The robot's socket plate needs a seal against the connector box behind it. The box's rim is 252 × 128 mm outside with 7 mm corners and 5 mm wide, and it thickens to round bosses of 12 mm at the screws. Measured from the middle of the rim, the eight M4 screws stand at ±39 and ±117 mm across and ±55 mm up. When the plate is tight, 0.8 mm is left between it and the rim. Cables fill the opening, so nothing may reach far inward. The joint sees grinding dust, some oil and an occasional opening for service, at room temperature and without pressure. 2,000 a year.

With 0.8 mm left in the joint, a 1 mm sheet is squeezed by a fifth, enough to seal dust without bowing the plate between its screws. NBR stands the oil. The shape is flat, so a steel-rule die cuts outline, window and holes in one stroke.

The frame follows the 5 mm rim. The screws stand 9 mm in from the outer edge, beyond that width, so each gets an eye of 12 mm that matches the boss below. With a 4.5 mm hole, 3.75 mm of rubber remains round the screw. Fillets of 1.5 mm join the eyes to the frame, because a sharp inner corner is where a thin gasket tears when it is peeled off. The screws also hold it in place during fitting.

The part in FreeCAD (millimetres):

```python
"""Plate gasket, flat on XY. The origin lies 68 mm below the middle of the rim, with y up."""

import FreeCAD as App
import Part
from FreeCAD import Vector

GASKET_SHEET = 1
GASKET_EYE = 6
CLEARANCE = 4.5
BOX_HALF, BOX_LOW, BOX_HIGH, BOX_WALL = 126, 4, 132, 5
PLATE_BOLTS = [(y, z) for y in (-117, -39, 39, 117) for z in (13, 123)]


def upright(shape):
    """The edges that run through the thickness of the sheet."""
    return [e for e in shape.Edges if e.BoundBox.ZLength > GASKET_SHEET / 2]


outside = Part.makeBox(2 * BOX_HALF, BOX_HIGH - BOX_LOW, GASKET_SHEET, Vector(-BOX_HALF, BOX_LOW, 0))
outside = outside.makeFillet(7, upright(outside))

window = Part.makeBox(
    2 * (BOX_HALF - BOX_WALL),
    BOX_HIGH - BOX_LOW - 2 * BOX_WALL,
    GASKET_SHEET,
    Vector(-BOX_HALF + BOX_WALL, BOX_LOW + BOX_WALL, 0),
)

# Each eye is turned so that its seam lies in the rim, clear of the window
eyes = []
for x, y in PLATE_BOLTS:
    eye = Part.makeCylinder(GASKET_EYE, GASKET_SHEET, Vector(x, y, 0))
    turn = 90 if y > (BOX_LOW + BOX_HIGH) / 2 else -90
    eyes.append(eye.rotated(Vector(x, y, 0), Vector(0, 0, 1), turn))

window = window.cut(eyes)
roots = upright(window)
window = window.makeFillet(1.5, roots)

holes = [Part.makeCylinder(CLEARANCE / 2, GASKET_SHEET, Vector(x, y, 0)) for x, y in PLATE_BOLTS]
gasket = outside.cut([window] + holes)

result = gasket
Part.show(result)
```
